- A toy drone has one real camera, but its face should look like a three-lens head. This part is one of the two lenses that only look the part.
- It sits on the flat front of the camera head, over a 2.2 mm hole through a wall 1.1 mm thick. Sizes are from that hole's axis and that face.
- A raised frame round the face is 1.2 mm high. Its nearest edge is 3.2 mm from the axis.
- No optical or mechanical duty, apart from knocks in a crash.
- It must be quick to place by hand.
- 400,000 a year, at the lowest cost.

Only looks and cost count here, so the lens is an opaque ABS moulding and not a clear one.

It is a disc 5.6 mm across, which leaves 0.4 mm to the frame. At 1.1 mm high it stays 0.1 mm below the frame, and the frame takes the knocks.

A peg on the back, 2.0 mm across and 1 mm long with a bevelled end, finds the 2.2 mm hole. The worker needs no jig, and glue holds the disc. The peg is shorter than the wall is thick, so it doesn't reach into the head.

The front imitates a lens: a raised rim, a shallow dish 0.2 mm deep, a button in the middle and four small petals like those of a lens hood. They look the same after every quarter turn, so a slight twist is hard to see.

The model, in build123d:

```python
"""Dummy lens."""

import math
from build123d import *

DRAFT = 1
DUMMY_LENS = (6, 5.5, 5.6)


def slope(degrees):
    return math.tan(math.radians(degrees))


def rect(x0, x1, y0, y1, r=0):
    (x0, x1), (y0, y1) = sorted((x0, x1)), sorted((y0, y1))
    return [(x0, y0, r), (x1, y0, r), (x1, y1, r), (x0, y1, r)]


def outline(points, inset=0, z=0):
    """A closed wire through corners (x, y) or (x, y, radius), anticlockwise, moved inward by inset (one value, or one a corner)."""
    corners, spots = [], [Vector(p[0], p[1], z) for p in points]
    for k, (p, spot) in enumerate(zip(points, spots)):
        a, b = (spot - spots[k - 1]).normalized(), (spots[(k + 1) % len(spots)] - spot).normalized()
        by, turn = inset[k] if isinstance(inset, list) else inset, math.atan2(a.cross(b).Z, a.dot(b))
        inward = Vector(-a.Y - b.Y, a.X + b.X).normalized()
        spot += inward * (by / math.cos(turn / 2))
        r = max(p[2] - math.copysign(1, turn) * by, 0.2) if len(p) > 2 and p[2] else 0
        run = r * math.tan(abs(turn) / 2)
        corners.append((spot - a * run, spot + inward * math.copysign(r / math.cos(turn / 2) - r, turn), spot + b * run))
    edges = []
    for before, (start, middle, end) in zip(corners[-1:] + corners, corners):
        if (start - before[2]).length > 1e-6:
            edges.append(Edge.make_line(before[2], start))
        if (end - start).length > 1e-6:
            edges.append(Edge.make_three_point_arc(start, middle, end))
    return Wire(edges)


def drawn(points, z0, z1, lean=DRAFT, inset=0, on=Plane.XY):
    """A drafted extrusion: the outline holds at z0 and narrows by lean toward z1."""
    foot = Face(outline(points, inset, z0))
    with BuildPart(mode=Mode.PRIVATE) as feature:
        if lean:
            loft([foot, Face(outline(points, inset + abs(z1 - z0) * slope(lean), z1))], ruled=True)
        else:
            extrude(foot, amount=z1 - z0, dir=(0, 0, 1))
    return on * feature.solid()


def turned(profile, axis=Axis.Z):
    """A solid of revolution from its half section: (radius, z) about Z, or (x, radius) about X."""
    with BuildPart(mode=Mode.PRIVATE) as feature:
        with BuildSketch(Plane.XZ if axis == Axis.Z else Plane.XY):
            make_face(outline(profile).edges())
        revolve(axis=axis)
    return feature.solid()


r = DUMMY_LENS[2] / 2
with BuildPart() as lens:
    add(turned([(0, -1), (0.7, -1), (1, -0.7), (1, 0), (r, 0), (r, 1.1), (r - 0.6, 1.1), (r - 0.9, 0.9), (0.9, 0.9), (0.7, 1.1), (0, 1.1)]))
    with PolarLocations(0, 4, 45):  # the petals of a lens hood
        add(drawn(rect(r - 1.3, r - 0.3, -0.6, 0.6, 0.3), 0.8, 1.1, 0))

result = lens.part
```
